- Closes one end of a camera head's sealed tilt housing and carries the tilt shaft; each head has two.
- Datum: tilt axis on the housing's end face, y down.
- Housing: 146 mm square tube, 4 mm wall, R28 corners, centre at y = 11. M4 threads at (±66, −28) and (±66, 50); 4 mm dowels at (±66, 11) stand out 6 mm.
- Bearing 25 × 37 × 7; outside it a 35 × 47 × 7 lip seal, on a turning hub.
- Inside, one end holds a worm bracket, M4 at (48.6, −12), (48.6, 14), (28.1, −40.5), and an encoder, M3 at (−23, ±20).
- The other end holds a board, M3 at (22 and 56, ±36), and two 6 mm stop pins at (10, ±22.9), each taking 180 N.
- A 2.2 kg camera pod turns 19 mm outside the end face.
- 3 g, IP65; 80 a year.

Two ends with different contents could mean two parts. I give every plate both sets of holes, so one milling program makes all 80 and there is no wrong plate to fit.

It is milled from 6061-T6 plate. The bearing seat and dowel holes are finished in one set-up, since they put the shaft in line with the far end.

The plate is 10 mm thick, so every inside thread and pin hole ends blind and none of them leaks. Bearing and seal need more depth than that, so a 56 mm boss stands out another 8 mm. At 18 mm in all it clears the pod by 1 mm. A web with a 33 mm bore parts the two seats.

The inner face seats metal on metal, which fixes the distance between the bearings. An O-ring lies in a groove 2 mm wide and 1.15 mm deep along the middle of the housing's wall. The outer screws are counterbored, leaving 5.5 mm under their heads. Their four holes go right through, inside the O-ring, so these M4 screws must have sealing heads: plain ones would let water into the housing.

The part in CadQuery (millimetres):

```python
"""End plate. z = 0 is its inner face, which seats on the housing, metal on metal. Both sides are alike: the right one takes the drive, the left one the board and the stop pins."""

from math import asin, atan2, cos, degrees, radians, sin
import cadquery as cq

PITCH = {3: 0.5, 4: 0.7, 5: 0.8, 6: 1, 8: 1.25}
CLEAR = {3: 3.4, 4: 4.5, 5: 5.5, 6: 6.6, 8: 9}
BREAK = 0.5  # lead-in chamfers
TIGHT = 0.015
RING_GROOVE = {1.5: (2, 1.15)}  # width and depth, by the O-ring's cord
HOUSING_RING = (165, 1.5)
SEAL_W = 7
AXIS_BOARD_HOLES = (72, 34)
MODULE = 1
TEETH = 50
WORM_D = 16
LEAD_ANGLE = degrees(atan2(MODULE, WORM_D))
WHEEL_D = MODULE * TEETH / cos(radians(LEAD_ANGLE))
WORM_U = (WHEEL_D + WORM_D) / 2 + 0.05
BRACKET_SCREWS = [(WORM_U + 15.5, -12), (WORM_U + 15.5, 14), (WORM_U - 5, -40.5)]
ENCODER_SCREWS = [(-23, 20), (-23, -20)]
HOUSING_W = 146
HOUSING_ABOVE = 62
HOUSING_BELOW = 84
HOUSING_ROUND = 28
HOUSING_WALL = 4
HOUSING_PORTS = [(u, v) for u in (-66, 66) for v in (-28, 50)]
HOUSING_DOWELS = [(-66, 11), (66, 11)]
END_PLATE_T = 10
END_BOSS = 8
END_BOSS_D = 56
TILT_SEAT = 37
TILT_SEAT_DEEP = 8.5
TILT_SEAL = 47
TILT_BOARD_U = 39
TILT_RANGE = 90
TILT_OVERRUN = 5
DOG_W = 10
STOP_PIN = (6, 20)
STOP_PIN_R = 25
STOP_PIN_DEEP = 7


def grid(dx, dy, nx=2, ny=2):
    return [((i - (nx - 1) / 2) * dx, (j - (ny - 1) / 2) * dy) for i in range(nx) for j in range(ny)]


def turned(profile):
    """A solid of revolution about Z, from its profile's corners as (diameter, z)."""
    return cq.Workplane("XZ").polyline([(d / 2, z) for d, z in profile]).close().revolve(360, (0, 0), (0, 1))


def tap(points, d, depth):
    """Blind tapped holes, with the drill's run-out below the thread."""
    core, end = d - PITCH[d], depth + 2 * PITCH[d]
    tool = turned([(0, 0), (d, 0), (d, -depth), (core, -depth), (core, -end), (0, -end - 0.3 * core)]).val()
    return cq.Workplane("XY").pushPoints(points).eachpoint(lambda loc: tool.moved(loc))


def within(by):
    """The housing's outline, drawn in by so much."""
    side = HOUSING_W - 2 * by
    return cq.Sketch().rect(side, side).vertices().fillet(HOUSING_ROUND - by).reset()


TILT_BOARD_POSTS = [(TILT_BOARD_U + y, x) for x, y in grid(*AXIS_BOARD_HOLES)]
STOP_ANGLE = radians(TILT_RANGE + TILT_OVERRUN) + asin((DOG_W + STOP_PIN[0]) / 2 / STOP_PIN_R)
STOP_PINS = [(-STOP_PIN_R * cos(STOP_ANGLE), side * STOP_PIN_R * sin(STOP_ANGLE)) for side in (1, -1)]
HOUSING_MIDDLE = (HOUSING_BELOW - HOUSING_ABOVE) / 2
DOWEL_D = 4
DOWEL_OUT = 6


def along_wall(width, depth):
    """A band along the middle of the housing's wall."""
    middle = cq.Workplane("XY", origin=(0, HOUSING_MIDDLE, 0))
    outer = middle.placeSketch(within((HOUSING_WALL - width) / 2)).extrude(-depth)
    inner = cq.Workplane("XY", origin=(0, HOUSING_MIDDLE, 0)).placeSketch(within((HOUSING_WALL + width) / 2)).extrude(-depth)
    return outer.cut(inner)


END_SCREW_SEAT, END_WAY = 5.5, 33

outside = -END_PLATE_T - END_BOSS
seat_d = TILT_SEAT - TIGHT
seal_end = outside + SEAL_W + 0.3

# seat, way and seal bore, with their lead-ins
bore = turned([
    (0, 0),
    (seat_d + 2 * BREAK, 0),
    (seat_d, -BREAK),
    (seat_d, -TILT_SEAT_DEEP),
    (END_WAY, -TILT_SEAT_DEEP),
    (END_WAY, seal_end),
    (TILT_SEAL, seal_end),
    (TILT_SEAL, outside + BREAK),
    (TILT_SEAL + 2 * BREAK, outside),
    (0, outside),
])
width, depth = RING_GROOVE[HOUSING_RING[1]]

plate = (
    cq.Workplane("XY", origin=(0, HOUSING_MIDDLE, 0))
    .placeSketch(within(0))
    .extrude(-END_PLATE_T)
    .faces("<Z")
    .edges()
    .fillet(2)
    .union(cq.Workplane("XY").circle(END_BOSS_D / 2).extrude(outside))
    .cut(bore)
)
plate = (
    plate.copyWorkplane(cq.Workplane("XY"))
    .pushPoints(HOUSING_PORTS)
    .circle(CLEAR[4] / 2)
    .cutBlind(-END_PLATE_T)
    .pushPoints(HOUSING_DOWELS)
    .circle((DOWEL_D + 0.05) / 2)
    .cutBlind(-DOWEL_OUT - 1)
    .pushPoints(STOP_PINS)
    .circle(STOP_PIN[0] / 2)
    .cutBlind(-STOP_PIN_DEEP)
    .copyWorkplane(cq.Workplane("XY", origin=(0, 0, -END_SCREW_SEAT)))
    .pushPoints(HOUSING_PORTS)
    .circle(8 / 2)
    .cutBlind(END_SCREW_SEAT - END_PLATE_T)
)
plate = (
    plate.cut(along_wall(width, depth))
    .cut(tap(BRACKET_SCREWS, 4, 6.2))
    .cut(tap(ENCODER_SCREWS + TILT_BOARD_POSTS, 3, 7))
)

result = plate
```
